In a rotary table with two parallel 18 mm pistons, the air that drives one piston from the front must drive the other from the rear, and this cap makes the crossing. Measured from the centre plane and the mounting face, the 65 x 37 mm body end has bores at y ±15.5, z 16 and 3 mm air channels at y ±23, z 30, each channel to be led to the bore on the opposite side; O-rings surround the left bore, both channels, and the right bore together with a point at y -2, z 25.1. M4 screws go in at y ±10.5, z 32.2 and y ±25, z 5, 4 mm switches pass the sides at z 10 and 22, a piston may overrun and strike the cap with 356 N (the left one has a 2.1 mm centre hole in that end), and proof pressure is 1.2 MPa; 4,000 are needed yearly.

Two air paths have to cross without meeting, so I stack them in depth. One slanted drilling runs 3.4 mm behind the joint face and comes out at the point beside the right bore. The other runs 7.4 mm behind it, under the right chamber, which is only 3.9 mm deep there, and so leaves 1.7 mm of metal between the two airs.

The longer way starts at 4.2 mm and goes on at 3.6 mm, so neither drill cuts deeper than ten diameters. A ball pressed into a reamed seat closes each mouth.

Die casting in A380 forms the chambers and the wall-evening pockets. In each chamber stands a 6 mm post level with the joint face, and an overrunning piston lands flat on it. The left piston's centre hole takes 3 of the post's 28 mm², so the pressure is at most 356 / 25 = 14 MPa. Impregnation seals the pores that drilling opens.

The part in CadQuery (millimetres):

```python
"""Rear cap. Its x runs across the body and its y up, as the brief's y and z do; its z runs outward from the joint face. Near is left, far is right."""

import math
import cadquery as cq

CLOSE_CLEAR = {4: 4.3}  # ISO 273 fine
JIG_POINT = 118  # drills of the drill jig
BODY_W = 65
BODY_H = 37
BORE_Z = 16
BORE_D, BORE_Y = 18, 15.5
CHANNEL_D, CHANNEL_Y, CHANNEL_Z = 3, 23, 30  # lengthwise air channels
SWITCH_ZS = (BORE_Z - 6, BORE_Z + 6)
CAP_T, CAP_CORNER, CAP_EDGE = 11, 0.8, 0.4
CAP_LOW, CAP_HIGH = 0.5, BODY_H - 0.3  # short of both mounting faces, wherever the cap sits on its screws
DRAFT, CORE_DRAFT, CORE_FILLET = 1.5, 3.0, 0.6
CAP_GROOVE_W, CAP_GROOVE_DEPTH = 4.7, 4.3  # lets a 4 mm switch through to the body's groove
NOTCH_W, NOTCH_DEPTH = 8.2, 4.4
CAP_M = 4
CAP_SCREWS = [(-10.5, 32.2), (10.5, 32.2), (25, 5), (-25, 5)]
POCKET_DEPTH, SHORT_POCKET = 8, 5.4
CAP_POCKETS = [((0, 4.5), 14, 4, 0, POCKET_DEPTH), ((0, 32.6), 8.5, 4, 0, POCKET_DEPTH), *[((s * 29.3, BORE_Z), 4, 2.5, 90, SHORT_POCKET) for s in (-1, 1)]]
REAR_CAP_POCKETS = [((0, 11), 5.6, 5, 90, POCKET_DEPTH), ((-28.8, 27), 2.9, 2.8, 0, SHORT_POCKET), ((28.6, 25.9), 2.5, 2.4, 0, SHORT_POCKET), ((-17, 33.9), 2.7, 2.6, 0, SHORT_POCKET), ((17, 32.6), 4.6, 3, 90, SHORT_POCKET)]
CORED = 0.6  # left in a cored hole for the drill
NEAR_WAY = dict(side=-1, ball=3.175, height=33.2, at=3.4, slope=17, drills=[(3, 30)])  # no finer drill reaches so deep
FAR_WAY = dict(side=1, ball=4.5, height=32.5, at=7.4, slope=23.5, drills=[(4.2, 13), (3.6, 43)])
BALL_SUNK, BALL_PRESS = 0.3, 0.03
LANDING, LANDING_R, SHALLOW_DEPTH = (-2, 25.1), 2, 3.9
SUMP_AT, SUMP_R = (16.4, 14), 6.5
NEAR_CHAMBER_AT, NEAR_CHAMBER_R = (-15.2, 15.5), 8.7  # drawn back from the near way
ANVIL_D = 6  # a post in each chamber, on which the piston lands flat if a stop is backed out too far
SIDES = (-1, 1)  # near, far


def polar(r, angle):
    return r * math.cos(math.radians(angle)), r * math.sin(math.radians(angle))


BORES = [(s * BORE_Y, BORE_Z) for s in SIDES]
CHANNELS = [(s * CHANNEL_Y, CHANNEL_Z) for s in SIDES]


def tip(d, angle):
    """Length of a drill's point."""
    return d / 2 / math.tan(math.radians(angle / 2))


def turned(outline):
    """A solid of revolution from (radius, length) corners."""
    return cq.Workplane("XZ").polyline(outline).close().revolve(360, (0, 0), (0, 1))


def hole(d, depth, point=JIG_POINT):
    """A drilled hole that goes down from z = 0."""
    return turned([(0, 0.5), (d / 2, 0.5), (d / 2, -depth), (0, -depth - (tip(d, point) if point else 0))])


def oval_points(big, small):
    """The four tangent points, anticlockwise, of an oval round two circles, each (middle, radius)."""
    (start, r0), (end, r1) = big, small
    toward = math.degrees(math.atan2(end[1] - start[1], end[0] - start[0]))
    spread = math.degrees(math.acos((r0 - r1) / math.dist(start, end)))
    at = lambda centre, r, angle: tuple(c + v for c, v in zip(centre, polar(r, angle)))
    return at(start, r0, toward - spread), at(end, r1, toward - spread), at(end, r1, toward + spread), at(start, r0, toward + spread)


def oval(big, small):
    a, b, c, d = oval_points(big, small)
    return (
        cq.Workplane()
        .moveTo(*a)
        .lineTo(*b)
        .tangentArcPoint(c, relative=False)
        .lineTo(*d)
        .tangentArcPoint(a, relative=False)
        .close()
    )


def core(sketch, depth):
    """The steel of the die that forms a hollow in a cap's joint face."""
    return sketch.extrude(depth, taper=CORE_DRAFT).faces(">Z").edges().fillet(CORE_FILLET)


def cap_outside():
    """The drafted block with its switch grooves and screw notches."""
    outline = (
        cq.Sketch()
        .push([(0, (CAP_LOW + CAP_HIGH) / 2)])
        .rect(BODY_W, CAP_HIGH - CAP_LOW)
        .reset()
        .push([(s * BODY_W / 2, z) for s in SIDES for z in SWITCH_ZS])
        .slot(2 * CAP_GROOVE_DEPTH - CAP_GROOVE_W, CAP_GROOVE_W, mode="s")
        .reset()
        .vertices("<X or >X")
        .fillet(CAP_CORNER)
        .reset()
    )
    notches = (
        cq.Workplane(origin=(0, 0, CAP_T - NOTCH_DEPTH))
        .pushPoints([(y, z + math.copysign(NOTCH_W / 2, z - BORE_Z)) for y, z in CAP_SCREWS])
        .slot2D(2 * NOTCH_W, NOTCH_W, 90)
        .extrude(NOTCH_DEPTH, taper=-CORE_DRAFT)
    )
    return (
        cq.Workplane()
        .placeSketch(outline)
        .extrude(CAP_T, taper=DRAFT)
        .faces(">Z")
        .edges()
        .fillet(CAP_EDGE)
        .cut(notches)
    )


def cored(outside, pockets):
    """A cap with its screw holes and pockets."""
    holes = cq.Workplane().pushPoints(CAP_SCREWS).circle((CLOSE_CLEAR[CAP_M] - CORED) / 2).extrude(CAP_T, taper=CORE_DRAFT)
    cap = outside.cut(holes)
    for middle, length, width, angle, depth in CAP_POCKETS + pockets:
        pocket = cq.Workplane(origin=(*middle, 0)).slot2D(length, width, angle)
        cap = cap.cut(core(pocket, depth))
    return cap


def side_face(side, at):
    """Half the width of a cap, at a distance from its joint face."""
    return side * (BODY_W / 2 - at * math.tan(math.radians(DRAFT)))


def way_mouth(way):
    """The plane in which a slanted air way of the rear cap begins."""
    out, up = polar(1, way["slope"])
    return cq.Plane(
        origin=(side_face(way["side"], way["at"]), way["height"], way["at"]),
        xDir=(0, 0, 1),
        normal=(way["side"] * out, up, 0),
    )


def seat_depth(way):
    """The ball stops on the step between its seat and the way."""
    return round(BALL_SUNK + way["ball"] / 2 + math.sqrt(way["ball"] ** 2 - way["drills"][0][0] ** 2) / 2, 1)


def anvil():
    top = ANVIL_D / 2
    root = top + POCKET_DEPTH * math.tan(math.radians(CORE_DRAFT))
    post = turned([(0, 0), (top, 0), (root, POCKET_DEPTH), (root + 2 * CORE_FILLET, POCKET_DEPTH), (root + 2 * CORE_FILLET, POCKET_DEPTH + 1), (0, POCKET_DEPTH + 1)])
    return post.edges("%CIRCLE").edges(cq.selectors.RadiusNthSelector(1)).fillet(CORE_FILLET)


def rear_cap_casting():
    cap = cored(cap_outside(), REAR_CAP_POCKETS)
    # Chambers behind both pistons
    cap = cap.cut(core(oval((BORES[1], BORE_D / 2), (LANDING, LANDING_R)), SHALLOW_DEPTH))
    for middle, r, depth in ((LANDING, LANDING_R - 0.1, SHORT_POCKET), (SUMP_AT, SUMP_R, POCKET_DEPTH), (NEAR_CHAMBER_AT, NEAR_CHAMBER_R, POCKET_DEPTH)):
        chamber = cq.Workplane(origin=(*middle, 0)).circle(r)
        cap = cap.cut(core(chamber, depth))
    for middle in (SUMP_AT, NEAR_CHAMBER_AT):
        cap = cap.union(anvil().translate((*middle, 0)))
    channels = cq.Workplane().pushPoints(CHANNELS).circle(CHANNEL_D / 2).extrude(POCKET_DEPTH, taper=CORE_DRAFT)
    return cap.cut(channels)


cap = rear_cap_casting()
cap = cap.cut(cq.Workplane().pushPoints(CAP_SCREWS).circle(CLOSE_CLEAR[CAP_M] / 2).extrude(CAP_T))
# Each channel crosses over to the other bore
for way in (NEAR_WAY, FAR_WAY):
    start = cq.Location(way_mouth(way)) * cq.Location((0, 0, 1))
    for d, depth in way["drills"]:
        cap = cap.cut(hole(d, depth + 1).val().moved(start))
    cap = cap.cut(hole(way["ball"] - BALL_PRESS, seat_depth(way) + 1, point=None).val().moved(start))

result = cap
```
